Dry felt charges a tennis ball launcher. A wire trailing on the court drains the charge from the machine's steel floor, and this part connects the wire's upper end to that floor.

- Datum: an M4 thread in the floor, with bare metal round it. X points right, Y to the rear, Z up from the floor.
- The wire is 2 mm thick and leaves through a grommet in the floor at X 21, Y -1.
- Hold the wire's end 25 to 30 mm above the floor, so that it forms a loop and a tug outside doesn't pull straight on the joint.
- The floor turns up into a flange 14 mm behind the thread. Stay below 60 mm in height.
- The contact must stay conductive in damp, dusty air for the machine's life.
- There is no load beyond a tug on the wire.
- 4,000 a year.

The joint has to conduct for years without care, so the surface must stay bare. Stainless 304 needs no coat that would insulate it. A strip of 1.5 mm sheet, laser cut and bent once, needs no dedicated tool.

The foot is 20 x 16 mm with a 4.5 mm hole at its centre for the M4 screw, which presses it onto the bare patch. It reaches 8 mm behind the thread and so clears the flange at 14 mm.

The upright rises at the front edge, with an inside bend radius of 1.5 mm. Its 4 mm eye lies 28 mm above the floor and takes the 2 mm wire with room for its end to be secured. The upright goes on to 49 mm, within the limit. The free corners are rounded to 2 mm, to spare the wire and the fitter's hands.

The model, in FreeCAD:

```python
"""Earth bracket. It holds the wire that drains the balls' static charge to the court."""

import math
import FreeCAD as App
import Part
from FreeCAD import Vector

THIN_T = 1.5
EARTH_WIDTH = 20
EARTH_FOOT = 16
EARTH_HIGH = 49
EARTH_EYE = 28

x = -EARTH_WIDTH / 2
front = EARTH_FOOT / 2

# The bend has an inside radius of one thickness
inner = THIN_T
outer = 2 * THIN_T
axis = Vector(x, -front, outer)
diagonal = Vector(0, -math.sqrt(0.5), -math.sqrt(0.5))

# Side profile of the bent sheet
p1 = Vector(x, front, 0)
p2 = Vector(x, -front, 0)
p3 = Vector(x, -front - outer, outer)
p4 = Vector(x, -front - outer, EARTH_HIGH)
p5 = Vector(x, -front - inner, EARTH_HIGH)
p6 = Vector(x, -front - inner, outer)
p7 = Vector(x, -front, THIN_T)
p8 = Vector(x, front, THIN_T)

profile = Part.Wire([
    Part.LineSegment(p1, p2).toShape(),
    Part.Arc(p2, axis + diagonal * outer, p3).toShape(),
    Part.LineSegment(p3, p4).toShape(),
    Part.LineSegment(p4, p5).toShape(),
    Part.LineSegment(p5, p6).toShape(),
    Part.Arc(p6, axis + diagonal * inner, p7).toShape(),
    Part.LineSegment(p7, p8).toShape(),
    Part.LineSegment(p8, p1).toShape(),
])
bracket = Part.Face(profile).extrude(Vector(EARTH_WIDTH, 0, 0))

# Free corners of the foot and the flange
corners = [
    e for e in bracket.Edges
    if abs(abs(e.CenterOfMass.x) - EARTH_WIDTH / 2) < 0.01
    and (abs(e.CenterOfMass.y - front) < 0.01 or abs(e.CenterOfMass.z - EARTH_HIGH) < 0.01)
]
bracket = bracket.makeFillet(2, corners)

# Holes through the foot and the flange
foot_hole = Part.makeCylinder(2.25, THIN_T + 2, Vector(0, 0, -1))
eye = Part.makeCylinder(2, EARTH_FOOT, Vector(0, 0, EARTH_EYE), Vector(0, -1, 0))
bracket = bracket.cut(foot_hole).cut(eye)

result = bracket
Part.show(result)
```
